A small indoor robot rests at the rear on a bead carried by a wire fork, and this piece fixes that fork under the robot's plastic box; 20 are needed a year. The datum is the axis of a 2.2 mm screw (head 4.2 mm across) in the flat underside: the box's rear wall is 6 mm behind it, with a 2 mm rounded lower edge, and the fork's two legs, 1.4 mm thick with centres 13.3 mm apart, run straight below the underside from 10.2 mm ahead, where they turn inward and join, to 3.9 mm behind, where they turn down to the bead. The bead sits 8 mm behind the screw and 10.2 mm below the underside and can be pushed up with 20 N or knocked sideways; the fork must not fold, slide, spread or turn, and it is already sprung onto its bead when the two are joined.

One screw has to hold a fork that is pushed from every side. I cut a plate from 0.6 mm stainless 304 by laser and bend it; thin sheet can be closed round a wire after the fork has its bead.

The side edges are curled 270° round the legs over 13.6 mm, nearly their whole straight length. With 20 N up at the bead, 4.4 mm behind the curls, the front ends of the legs press on the curls with 20 × 4.4 / 13.6 = 6.5 N in all. Closed curls also keep the fork from spreading off its bead.

A single screw would let the plate turn. A lip 4 mm high and 13.3 mm wide stands against the rear wall and stops that. Its 0.8 mm inside radius fits within the box's rounded edge.

The hole is 2.4 mm. Over the curls the plate is 15.9 mm wide, and 3.2 mm stays free on each side of the screw head.

The part in CadQuery (millimetres):

```python
"""Tail plate. A curl is closed round each leg of the wire fork (HANDLE below), so that it can neither fold nor slide, and can't open"""

import cadquery as cq

BOX_L = 63
SCREW_Y = 25.5
SCREW_HOLE = 2.4
TAIL_W = 15.9
TAIL_T = 0.6
TAIL_LIP_Y = BOX_L / 2 - SCREW_Y
TAIL_LIP_H = 4
TAIL_LIP_R = 0.8
HANDLE_D = 1.4
HANDLE_LEG_X = TAIL_W / 2 - TAIL_T - HANDLE_D / 2
HANDLE_Z = -TAIL_T - HANDLE_D / 2
CURL_YS = (-10, 3.6)  # from the fork's front bends to where its legs turn down
CURL_ANGLE = 270

front, rear = CURL_YS
plate = (
    cq.Workplane("YZ")
    .moveTo(front, -TAIL_T)
    .lineTo(TAIL_LIP_Y - TAIL_LIP_R, -TAIL_T)
    .tangentArcPoint((TAIL_LIP_Y + TAIL_T, TAIL_LIP_R), relative=False)
    .lineTo(TAIL_LIP_Y + TAIL_T, TAIL_LIP_H)
    .lineTo(TAIL_LIP_Y, TAIL_LIP_H)
    .lineTo(TAIL_LIP_Y, TAIL_LIP_R)
    .tangentArcPoint((TAIL_LIP_Y - TAIL_LIP_R, 0), relative=False)
    .lineTo(front, 0)
    .close()
    .extrude(HANDLE_LEG_X, both=True)
)
curl = (
    cq.Workplane("YZ", origin=(HANDLE_LEG_X, 0, 0))
    .moveTo((front + rear) / 2, -TAIL_T / 2)
    .rect(rear - front, TAIL_T)
    .revolve(CURL_ANGLE, (0, HANDLE_Z), (1, HANDLE_Z))
)
screw_hole = cq.Workplane("XY").circle(SCREW_HOLE / 2).extrude(-TAIL_T)

result = plate.union(curl).union(curl.mirror("YZ")).cut(screw_hole)
```
